Two grooves round a robot arm's 85 mm barrels need a removable cover. The elbow's is 23 mm wide. Its floor is in two halves, one fixed at 83.96 mm diameter and one turning at 83.4 mm, with a 1 mm gap between them and a ring of eight screw heads in each, up to 83.3 mm across. The shoulder's is 60 mm wide: this cover takes 23 mm at one end, where the floor is plain and fixed at 83.96 mm diameter, and a wider cover fills the rest. The cover must lie flush, leave the turning half free and keep leaves and splashes off the screws. Technicians take it off sideways on site, by hand, and put the same one back. With two on each arm, that is 600 a year.

What matters is that it can be opened out flat and still close again. I cut a strip of 0.4 mm sheet and roll it tighter, so that it springs open to 85 mm outside, with a 0.6 mm gap where its ends meet.

Flattening it strains the surface by 0.2 / 42.3 = 0.47%, about 340 MPa in aluminium. 7075-T6 yields near 500 MPa and springs back. 6061-T6, at about 275, would stay bent after the first service. By the same sum, 7075-T6 rolled only to 85 mm would spring flat again. It has to be rolled to about 28 mm, by trial, and flattened once, so that it settles at 85 mm.

Inside it measures 84.2 mm. It therefore sits on the fixed half, where tape holds it, and clears the turning half by 0.4 mm and the screw heads by slightly more. That leaves 0.12 mm a side for a double-sided tape of 0.1 mm, on which the band lies flush to within 0.02 mm. Sheet of 0.5 mm would leave only 0.02 mm a side, and stand 0.08 mm proud on the same tape. The tape can't be thicker: one of 0.2 mm would lift this band by 0.08 mm too. At 22.5 mm wide it has 0.5 mm to spare in its 23 mm. It needs no screws or holes of its own, so a technician only has to peel it off.

CAD program (OpenSCAD, mm):

```openscad
// Silver band.

$fn = 360;

BAND_THICK = 0.4;  // leaves 0.12 a side over the fixed floor, for tape of 0.1
BAND_GAP = 0.6;
SILVER_BAND = 23;

barrel = 85;
room = SILVER_BAND;

linear_extrude(room - 0.5)
    difference() {
        circle(d = barrel);
        circle(d = barrel - 2 * BAND_THICK);
        translate([0, -BAND_GAP / 2])
            square([barrel, BAND_GAP]);
    }
```
